In each folding arm of a drone the cables cross the hinge inside a slit corrugated conduit, 18.5 mm outside. One end of this conduit reaches 41 mm into an aluminium tube with a 45 mm bore, and must stay put in the middle of it; what holds it ends flush with the tube's mouth. The other end slides freely in the arm.

Folding drags on the conduit; allow 20 N along it. It also bends sharply just outside the tube, and must neither chafe nor rattle there. Expect water, detergent and constant vibration. 600 a year.

A hard ring would chafe the conduit where it bends, so this is a plain ring of EPDM, which also stands up to water and detergent.

It fills the space between conduit and tube: 45 mm outside, 18.5 inside. That bore does not squeeze the conduit, so by itself the ring would not hold it against the 20 N. A tighter bore alone would not do either: at 17 mm, EPDM of 60 Shore A presses with about 0.3 MPa; on π x 18.5 x 5 = 291 mm² and with a friction of about 0.15 in detergent that holds only 13 N. So the conduit is glued into the ring, with an elastic adhesive that also fills its grooves; on the same 291 mm², 20 N makes 0.07 MPa. Glue takes poorly to bare EPDM, so the ring's bore and rim are roughened and primed first. The slit lets the conduit give a little, so its hold at 20 N is still to be tested. The ring is 5 mm thick. Glued round its rim it has π x 45 x 5 = 707 mm² of bond, so 20 N makes only 0.03 MPa.

A flat ring can be laser-cut from sheet with no tool. Its soft web, 13 mm wide, gives a little as the conduit swings and damps its rattle.

The model, in build123d:

```python
"""Lead clamp."""

from build123d import *

CONDUIT_D = 18.5
ROOT_SEAT = 306
TUBE_D = 50
ROOT_TUBE_END = 376
ROOT_TUBE_WALL = 2.5
ROOT_TUBE_D = 49.9
LEAD_CLAMP_T = 5  # in the root tube's mouth; it holds the conduit in which the leads cross the hinge


def outline(corners, plane=Plane.XY):
    """A face from corners (u, v) or (u, v, radius)."""
    if sum(a[0] * b[1] - a[1] * b[0] for a, b in zip(corners, [*corners[1:], corners[0]])) < 0:
        corners = corners[::-1]
    with BuildSketch(plane) as face:
        Polygon(*[c[:2] for c in corners], align=None)
        for u, v, radius in [c for c in corners if len(c) > 2 and c[2]]:
            fillet(face.vertices().sort_by_distance((u, v, 0))[0], radius)
    return face.sketch.face()


def turned(profile, mode=Mode.ADD):
    """Revolves (diameter, z) corners about z."""
    revolve(outline([(p[0] / 2, *p[1:]) for p in profile], Plane.XZ), Axis.Z, mode=mode)


ROOT_TUBE = (ROOT_TUBE_D, TUBE_D - 2 * ROOT_TUBE_WALL, ROOT_TUBE_END - ROOT_SEAT)
outer = ROOT_TUBE[1]
bore = CONDUIT_D  # the conduit is glued in, since a tighter bore alone would not hold it
length = LEAD_CLAMP_T

with BuildPart() as part:
    turned([(bore, 0), (outer, 0), (outer, length), (bore, length)])

result = part.part
```
